- Joins a robot's monitor and camera to the two arms that tilt them.
- Datum: the tilt axis at mid-width; heights from it, head level.
- Monitor: flat back 100 ahead, 2.4 kg, M4 threads at x = ±50, heights 32 and −68.
- Arms: faces 96 ahead, M4 threads at x = ±40, heights 4, −28 and −58.
- Camera bar: 4 thick, its underside dipping 15 degrees to the front. Two M4 threads at x = ±18, 74 ahead and 142 up. The camera's lens is 156 up.
- A clutch lets the head yield at 12 N m about the axis, so a hand on the camera can push with 77 N.
- Indoors, wiped with disinfectant.
- Annual need: 15.

One folded sheet can serve all three neighbours: a flat for monitor and arms, and a tongue for the camera. I cut it by laser from 4 mm 5052-H32, which folds without cracking, and powder coat it.

The sheet fills the 4 between monitor and arms. The six screws into the arms are countersunk, because the monitor's back lies flat over them. The monitor's four screws come from behind, through 4.5 holes.

Above the monitor's screws the plate narrows from 124 to a tongue 60 wide, which folds back through 75 degrees, so the camera bar dips by 15. A push of 77 N, 80 above the tongue's root, gives 6,200 / 160 = 39 MPa, a fifth of the yield.

The model, in CadQuery:

```python
"""Monitor plate. VESA 100; its tongue carries the camera bar"""

import math
import cadquery as cq

CLEAR = {3: 3.4, 4: 4.5, 5: 5.5, 6: 6.6, 8: 9}
ARM_X = 35
ARM_T = 10
MONITOR_Y = -135
MONITOR_Z = -18
MONITOR_DEPTH = 35
VESA, MONITOR_PLATE_T, ARM_SCREW_Z = 100, 4, (4, -28, -58)
CAMERA_BAR_AT = (-134, 126)
CAMERA_DIP = 15
CAMERA_BAR_SCREWS = [(-18, 62), (18, 62)]

dip = math.radians(CAMERA_DIP)
back = MONITOR_Y + MONITOR_DEPTH
MONITOR_BACK = cq.Workplane("XZ", origin=(0, back, 0))
CAMERA_BAR = cq.Plane(
    origin=(0, *CAMERA_BAR_AT), xDir=(1, 0, 0), normal=(0, -math.sin(dip), math.cos(dip))
)
ARM_SCREWS = [(side * (ARM_X + ARM_T / 2), z) for side in (-1, 1) for z in ARM_SCREW_Z]

t, r = MONITOR_PLATE_T, 5
width, reach = 60, 28

# The bend's axis runs along x at this y and at the height of top
bend_y = back + t + r
top = CAMERA_BAR_AT[1] + (bend_y - CAMERA_BAR_AT[0]) * math.tan(dip) - (r + t) / math.cos(dip)

half = [(62, -80), (62, 44), (30, 76), (30, top)]
sheet = (
    MONITOR_BACK
    .polyline(half + [(-x, z) for x, z in half[::-1]]).close()
    .extrude(-t)
    .edges("|Y and (not >Z)").fillet(8)
)

bend = (
    cq.Workplane("XY", origin=(0, back + t / 2, top))
    .rect(width, t)
    .revolve(90 - CAMERA_DIP, (0, r + t / 2, 0), (-1, r + t / 2, 0))
)

# A plain flange beyond the bend, its upper face on the camera bar's plane
flange_start = CAMERA_BAR.toLocalCoords(cq.Vector(0, bend_y, top)).y
flange = (
    cq.Workplane(CAMERA_BAR)
    .center(0, flange_start + reach / 2)
    .rect(width, reach)
    .extrude(-t)
    .edges(cq.selectors.ParallelDirSelector(CAMERA_BAR.zDir))
    .edges(">Y")
    .fillet(5)
)

part = sheet.union(bend).union(flange)

part = (
    part.copyWorkplane(MONITOR_BACK)
    .center(0, MONITOR_Z)
    .rarray(VESA, VESA, 2, 2)
    .hole(CLEAR[4])
)

# Holes for countersunk screws to ISO 10642
part = (
    part.copyWorkplane(MONITOR_BACK)
    .pushPoints(ARM_SCREWS)
    .cskHole(CLEAR[4], 2 * 1.12 * 4, 90)
)

part = (
    part.copyWorkplane(cq.Workplane(CAMERA_BAR))
    .pushPoints(CAMERA_BAR_SCREWS)
    .hole(CLEAR[4])
)

result = part
```
